- Carries a potentiometer, two limit switches and a mains socket behind an actuator's gearbox, and keeps wires out of the sensor gears.
- Datum: screw axis in the gearbox's front face; x to the motor, z forward, mm.
- M3 threaded pads: (62.5, -10), (101, 35), tops at z -35, on the housing's back at z -33.
- Gears: 39.2 across, on axes A (63.98, 17.38) and B (86.43, 13.42), back to z -44.65. A's 3 mm pin ends at z -49 and needs support.
- Cams on B: radius 14, z -47 to -59.8.
- Potentiometer on B: 7 mm threaded bush, mounting face at z -62.5; a 1 x 2.6 tab at (94.23, 13.42) keeps it from turning.
- Switches: stacked from z -47 to -59.8, 2.2 mm screws at (73.68, -13.78), (83.18, -13.78); levers reach the cams.
- Socket tongue: 2.4 x 6 at (55.5, 6.5).
- 110 V and 5 V wires, 1.8 and 1.2 thick, must stay apart; flame resistance needed.
- Both cords come in through the cover's corner at (45.5, 37); the 5 V one keeps its 300 V sheath as far as (73, 31.5).
- Cover inside: z -74. 50,000 a year.

All the sensor parts have to line up with two gear axes, so one moulding holds them and can be built up on the bench. Glass-filled PA6 V0 gives stiffness and flame resistance.

The form is an upturned hood round both gears, with 1.6 mm walls and 1 mm of room at the tips. Its 2 mm deck, from z -45 to -47, supports the end of A's pin, carries the switches, with a boss under it for each of their screws, and takes the socket's tongue.

Over B a round tower rises from the deck. The cams turn inside, and the potentiometer is fixed to its 2 mm floor. That floor lies 0.7 mm behind the cams, so a loose cam can't slide under the other switch's roller. A window in the tower's side lets the levers in.

A wall on the deck, 10 mm long from the tower, parts the mains wires from the 5 V ones. It ends 17 mm short of the deck's edge, on the side where both cords come in, so the 5 V cord must keep its sheath until it is behind the wall. Everything is drawn with about 1° of draft, except the straight holes for pin, bush, tab and tongue, each through 2 mm.

The hood's wall ends level with the pads, 2 mm off the housing's back, and wires 1.2 and 1.8 mm thick would slip under it into the gears. So its rim has a lip, flush with the hood's inside, that reaches forward to z -33.5 and leaves a gap of 0.5 mm. The lip is 1.2 mm thick and clears the pad at (101, 35), 7.8 mm across at its foot, by 0.4 mm; at the wall's full 1.6 mm it would touch.

The model, in FreeCAD:

```python
"""Sensor bracket."""

import math
import FreeCAD as App
import Part
from FreeCAD import Vector

SECOND_WHEEL = (1, 45, -0.3)
SECOND_PINION, OUTPUT_WHEEL = (1.5, 12, 0.35), (1.5, 40, -0.35)
TAKE_OFF_WHEEL = (1, 45, 0.3)
SENSOR_PINION, SENSOR_WHEEL = (0.6, 12, 0.35), (0.6, 64, -0.35)
SENSOR_PIN_D = 3
CAM_Z = -47
CAM_R = 10
SWITCH_HOLES = (-2.75, 6.75)
ROLLER_X = 9
ROLLER_TOP = 17
ROLLER_GAP = 0.2
ROLLER_SWING = 1
BRACKET_Z, BRACKET_WALL, BRACKET_EARS = -60.5, 2, [(62.5, -10), (101, 35)]    # the tower's floor keeps each cam under its own roller
HOOD_R, HOOD_WALL, TOWER_R = 20.6, 1.6, 15    # the bracket's rooms for the sensor gears and the cams
PAD_Z = -35                             # top of the screw bosses under the cover
CORD_SOCKET = (55.5, 6.5)
SOCKET_TONGUE = (2.4, 6)
tan = lambda degrees: math.tan(math.radians(degrees))


def polar(r, angle, about=(0, 0)):
    return about[0] + r * math.cos(math.radians(angle)), about[1] + r * math.sin(math.radians(angle))


def bearing_of(a, b):
    """The direction from a to b, in degrees."""
    return math.degrees(math.atan2(b[1] - a[1], b[0] - a[0]))


def pitch_r(gear):
    return gear[0] * gear[1] / 2


SECOND_AXIS = polar(pitch_r(SECOND_PINION) + pitch_r(OUTPUT_WHEEL), -26)
TAKE_OFF_AXIS = polar(pitch_r(SECOND_WHEEL) + pitch_r(TAKE_OFF_WHEEL), 50, SECOND_AXIS)
CAM_AXIS = polar(pitch_r(SENSOR_PINION) + pitch_r(SENSOR_WHEEL), -10, TAKE_OFF_AXIS)
SWITCH_AT = (CAM_AXIS[0] - ROLLER_X - ROLLER_SWING, CAM_AXIS[1] - CAM_R - ROLLER_GAP - ROLLER_TOP)
SWITCH_SCREWS = [(SWITCH_AT[0] + x, SWITCH_AT[1]) for x in SWITCH_HOLES]


def drafted(plan, z0, z1, angle):
    """Raises a plan from z0 to z1, up or down, narrowing by the draft angle.

    plan(inset) gives the outline, drawn in by inset all round."""
    inset = abs(z1 - z0) * tan(angle)
    return Part.makeLoft([plan(0).translated(Vector(0, 0, z0)), plan(inset).translated(Vector(0, 0, z1))], True, True)


def post(at, d, root, top, draft):
    """A drafted round boss or core pin, d across at its top."""
    foot = d / 2 + abs(top - root) * tan(draft)
    (z0, r0), (z1, r1) = sorted([(root, foot), (top, d / 2)])
    cone = Part.makeCone(r0, r1, z1 - z0, Vector(*at, z0))
    return cone.rotated(Vector(*at, 0), Vector(0, 0, 1), -90)    # seam towards -y, where walls and window interrupt the cones


def bore(at, d, mouth, floor, lead=0.4):
    """A flat-bottomed hole with a lead-in."""
    way = math.copysign(1, floor - mouth)
    along = Vector(0, 0, way)
    cone = Part.makeCone(d / 2 + lead, d / 2, lead, Vector(*at, mouth), along)
    return cone.fuse(Part.makeCylinder(d / 2, abs(floor - mouth) - lead, Vector(*at, mouth + way * lead), along))


def oblong(at, length, width, corner=0):
    arcs = []
    for sx, sy, start in ((1, 1, 0), (-1, 1, 90), (-1, -1, 180), (1, -1, 270)):
        centre = (at[0] + sx * (length / 2 - corner), at[1] + sy * (width / 2 - corner))
        arcs.append([Vector(*polar(corner, start + turn, centre), 0) for turn in (0, 45, 90)])
    if not corner:
        return Part.makePolygon([arc[0] for arc in arcs] + [arcs[0][0]])
    edges = []
    for arc, following in zip(arcs, arcs[1:] + arcs[:1]):
        edges += [Part.Arc(*arc).toShape(), Part.LineSegment(arc[2], following[0]).toShape()]
    return Part.Wire(edges)


def slot(a, b, width):
    """Round-ended, between two centres."""
    r, angle = width / 2, bearing_of(a, b)
    a1, a2, a3 = [Vector(*polar(r, angle + turn, a), 0) for turn in (90, 180, 270)]
    b1, b2, b3 = [Vector(*polar(r, angle + turn, b), 0) for turn in (-90, 0, 90)]
    return Part.Wire([
        Part.LineSegment(a3, b1).toShape(),
        Part.Arc(b1, b2, b3).toShape(),
        Part.LineSegment(b3, a1).toShape(),
        Part.Arc(a1, a2, a3).toShape(),
    ])


def drafted_slot(a, b, width, z0, z1, angle):
    return drafted(lambda inset: slot(a, b, width - 2 * inset), z0, z1, angle)


POT_BUSH_D = 7
BRACKET_BACK = BRACKET_Z - BRACKET_WALL
DECK_UNDER, SWITCH_BOSS_Z, POT_TAB = CAM_Z + BRACKET_WALL, -39, 7.8
LIP_WALL, LIP_Z = 1.2, -33.5            # thinner than the hood, to clear the screw pads; ends 0.5 off the housing's back


def hood(wall, z0, z1):
    """Round both sensor wheels, with a bay under the switches."""
    bay_at = (SWITCH_AT[0] + sum(SWITCH_HOLES) / 2, SWITCH_AT[1] + 6)
    wheels = drafted_slot(TAKE_OFF_AXIS, CAM_AXIS, 2 * (HOOD_R + wall), z0, z1, 1)
    bay = drafted(lambda inset: oblong(bay_at, 17.5 + 2 * (wall - inset), 16 + 2 * (wall - inset), 1 + wall - inset), z0, z1, 1)
    return wheels.fuse(bay).removeSplitter()


def bracket_room():
    """The inside of hood and tower."""
    room = hood(0, LIP_Z, DECK_UNDER)
    return room.fuse(post(CAM_AXIS, 2 * TOWER_R, DECK_UNDER, BRACKET_Z, 1)).removeSplitter()


def make_sensor_bracket():
    """A hood over gears and cams. Its deck carries the switches, its tower the potentiometer."""
    bracket = hood(HOOD_WALL, PAD_Z, CAM_Z)
    bracket = bracket.fuse(hood(LIP_WALL, PAD_Z, LIP_Z)).removeSplitter()    # keeps wires from slipping under the rim
    bracket = bracket.fuse(post(CAM_AXIS, 2 * (TOWER_R + HOOD_WALL), CAM_Z, BRACKET_BACK, 1)).removeSplitter()
    rib = drafted_slot(polar(TOWER_R + 1, 158, CAM_AXIS), polar(26, 158, CAM_AXIS), HOOD_WALL + 0.2, CAM_Z, BRACKET_Z, 0.7)
    bracket = bracket.fuse(rib).removeSplitter()    # parts the mains side from the 5 V side
    for at, axis in zip(BRACKET_EARS, (TAKE_OFF_AXIS, CAM_AXIS)):
        bracket = bracket.fuse(drafted_slot(at, axis, 8, PAD_Z, PAD_Z - BRACKET_WALL, 1)).removeSplitter()
        bracket = bracket.cut(post(at, 3.4, PAD_Z - BRACKET_WALL, PAD_Z, 2))
    bracket = bracket.cut(bracket_room())
    window_at = (CAM_AXIS[0] - 2.7, CAM_AXIS[1] - 17)
    window = drafted(lambda inset: oblong(window_at, 15 - 2 * inset, 10.6 - 2 * inset), BRACKET_BACK, CAM_Z, 1)
    bracket = bracket.cut(window).removeSplitter()    # window for the levers
    for at in SWITCH_SCREWS:
        bracket = bracket.fuse(post(at, 5, DECK_UNDER, SWITCH_BOSS_Z, 1)).removeSplitter()
        bracket = bracket.cut(post(at, 1.7, CAM_Z, SWITCH_BOSS_Z, 0.5))
    bracket = bracket.cut(bore(TAKE_OFF_AXIS, SENSOR_PIN_D + 0.1, DECK_UNDER, CAM_Z, 0.5))
    length, width = [size + 0.1 for size in SOCKET_TONGUE]
    corner = Vector(CORD_SOCKET[0] - length / 2, CORD_SOCKET[1] - width / 2, CAM_Z)
    bracket = bracket.cut(Part.makeBox(length, width, DECK_UNDER - CAM_Z, corner))
    bracket = bracket.cut(bore(CAM_AXIS, POT_BUSH_D + 0.1, BRACKET_BACK, BRACKET_Z, 0.3))
    bracket = bracket.cut(bore(polar(POT_TAB, 0, CAM_AXIS), 3, BRACKET_BACK, BRACKET_Z, 0.3))
    return bracket.removeSplitter()


result = make_sensor_bracket()
Part.show(result)
```
